This plate closes the top of a welded pedestal and carries a robot arm.

- Datum: the arm's vertical axis on the plate's upper face; +y points back.
- Below: a box column, 380 (x) × 340 mm outside, centred, welded on.
- Above: the arm's cast base. Its feet reach x ±168 and y −168, its rear box y +255. Four M16 screws on a 276 mm square enter the plate by 25 mm.
- A 10 mm dowel and a 10 mm diamond pin at x ±139, y 0 locate the base. Each goes 12 mm deep.
- A lug 8 mm thick for a hose holder is welded to the back edge, at x −120 and y +280.
- Loads: 4.2 kN m of tilt, and 7 kN m of twist when the arm runs into its end stop.
- Indoors, 200 a year.

The screws settle the thickness. In S235 an M16 thread wants about 1.5 diameters, or 24 mm, so the plate is 25 mm, milled from 30 mm stock, and tapped right through. The tilt pulls hardest when the arm leans out over a corner: one screw then takes 4,200 / (0.276 × √2) = 10.8 kN, which is little for an M16.

The outline is a flame-cut rectangle of 440 × 480 mm with 8 mm corners, as 30 mm is too thick for many lasers. It stands 30 mm proud of the column at the front and sides, which leaves a ledge for the fillet weld. At the back it runs on to y +280, so the base's rear box rests on it fully and the lug finds its edge.

Welding pulls the plate, so the threads and the two H7 holes are made afterwards, in a jig. It also leaves the upper face out of flat, and the screws would bend the arm's cast base to it. So after welding and before the holes are made, the upper face is milled flat within 0.1 mm, down to the finished 25 mm. The 5 mm of stock allow for the bow and for plate that is rolled thin. Stock of 25 mm would lose up to 1 mm to the cutter: the arm would stand that much too low, and the screws would stick out below. The dowel holes are blind, 13 mm deep, so a pin can't drop into the column. Paint follows last, with the threads, the H7 holes and the base's seat masked: a coat would jam the pins, and under the base it would creep and let the screws go slack.

CAD program (FreeCAD, mm):

```python
"""Pedestal top."""

import math
import FreeCAD as App
import Part
from FreeCAD import Vector

DRILL_POINT = 0.5 / math.tan(math.radians(70))


def corners(width):
    return [(i * width / 2, j * width / 2) for i, j in ((-1, -1), (1, -1), (1, 1), (-1, 1))]


def reamed(d, length, spot):
    """A dowel's H7 hole, with its drilled pilot. length: the dowel's, half of which sits in this piece."""
    floor, pilot = -(length / 2 + 1), d - 0.2
    profile = [
        (0, 0),
        (d / 2, 0),
        (d / 2, floor),
        (pilot / 2, floor),
        (pilot / 2, floor - 0.5),
        (0, floor - 0.5 - pilot * DRILL_POINT),
        (0, 0),
    ]
    wire = Part.makePolygon([Vector(r, 0, z) for r, z in profile])
    hole = Part.Face(wire).revolve(Vector(0, 0, 0), Vector(0, 0, 1), 360)
    return hole.translated(Vector(*spot, 0))


BASE_BOLTS = corners(276)
BASE_BOLT_D = 16  # tapped through
BASE_DOWELS = [(-139, 0), (139, 0)]
BASE_DOWEL_D = 10
BASE_DOWEL_LENGTH = 24
PEDESTAL_T = 25  # finished, from 30 mm stock: the upper face, the base's seat, is milled flat after welding
PEDESTAL_BACK = 280

piece = Part.makeBox(440, PEDESTAL_BACK + 200, PEDESTAL_T, Vector(-220, -200, -PEDESTAL_T))
piece = piece.makeFillet(8, [e for e in piece.Edges if e.BoundBox.ZLength > PEDESTAL_T / 2])

holes = [Part.makeCylinder(BASE_BOLT_D / 2, PEDESTAL_T + 2, Vector(x, y, -PEDESTAL_T - 1)) for x, y in BASE_BOLTS]
holes += [reamed(BASE_DOWEL_D, BASE_DOWEL_LENGTH, spot) for spot in BASE_DOWELS]

result = piece.cut(holes)
Part.show(result)
```
